Inside a busway plug-in unit, an outer pole of the breaker must be joined to the plug-in blade that feeds it. The link carries 150 A continuously at 600 V.

Datum: the centre of the breaker's terminal, on the underside of its copper. x runs toward the line end, y outward from the breaker's middle.
- Terminal: an M6 screw from the front. It sits in a moulded recess whose inner wall is 12.6 mm from the centre; the recess is open toward the line end, outward and at the back, and its end wall is 13.4 mm from the centre.
- Blade: a flat copper pad 32.8 mm below the datum, with two M5 studs at (73.2, 24.7) and (65.3, 35.5).
- The terminal screw has to come out from the front when a breaker is changed, with no access behind.
- Joints heat and cool with the load, and must stay tight.
- Dry indoor air, enclosed.
- Output: 1,500 a year.

The studs lie outward of the terminal and 32.8 mm below it, so the strap runs at 23.5° to the duct and steps down by 28 mm between two flat ends.

It is 24 × 4.76 mm ETP copper, laser-cut, bent twice at an inside radius of one thickness, and silver plated. The full section is 114 mm². At the terminal hole (24 − 8.7) × 4.76 = 73 mm² remains, or 2.1 A/mm².

The terminal end is rounded to nearly half the width. Turned by 23.5°, a square corner would run about 3 mm into the recess's inner wall.

The 8.7 mm hole takes a clinched M6 nut, so the screw is worked from the front alone. Two 5.5 mm holes drop over the blade's M5 studs. All holes are drilled after bending, because any error in the bends would otherwise shift one end's holes against the other's. Both joints clamp copper on copper, with no plastic to creep. Copper still yields a little, and expands more than steel, so conical spring washers go under the terminal screw's head and the stud nuts.

CAD program (CadQuery, mm):

```python
"""Upper strap. From the breaker's terminal, at the origin, down to the plug-in blade.

Drawn before its turn of 23.5°: x runs along the strap and away from the line end, against the brief's x.
"""

import math

import cadquery as cq

COPPER = 4.76
BREAKER_Z = 60
FLOOR = 16
STRAP_W = 24
STRAP_Z = 48
STRAP_BOLTS = {1: [(-77, -6.5), (-74, 6.5)], 0: [(-46.5, 6), (-54.5, -6)], -1: [(-77, 6.5), (-74, -6.5)]}


def bent(path, t, width):
    """Sheet bent up and back to level along its middle line; the inside radius is one thickness."""
    (x0, low), (x1, _), (x2, high), (x3, _) = path
    h = t / 2
    m = h * math.tan(math.atan2(high - low, x2 - x1) / 2)  # mitre at the bends
    top = [(x0, low + h), (x1 - m, low + h), (x2 - m, high + h), (x3, high + h)]
    bottom = [(x0, low - h), (x1 + m, low - h), (x2 + m, high - h), (x3, high - h)]
    sheet = cq.Workplane("XZ").polyline(top + bottom[::-1]).close().extrude(width / 2, both=True)
    for (x, z), r in [(top[1], t), (bottom[1], 2 * t), (top[2], 2 * t), (bottom[2], t)]:
        sheet = sheet.edges(cq.selectors.NearestToPointSelector((x, 0, z))).fillet(r)
    return sheet


CENTRE = [(0, 0)]
side = 1

length, knee = (88, 32) if side else (60, 13.5)
high, low = -COPPER / 2, STRAP_Z - BREAKER_Z - FLOOR - COPPER / 2
strap = (
    bent([(-length, low), (-knee - 18, low), (-knee, high), (STRAP_W / 2, high)], COPPER, STRAP_W)
    .edges("|Z and >X")
    .fillet(STRAP_W / 2 - 0.5)
    .copyWorkplane(cq.Workplane("XY"))
    .pushPoints(STRAP_BOLTS[side])
    .hole(5.5)
    .pushPoints(CENTRE)
    .hole(8.7)
)

result = strap
```
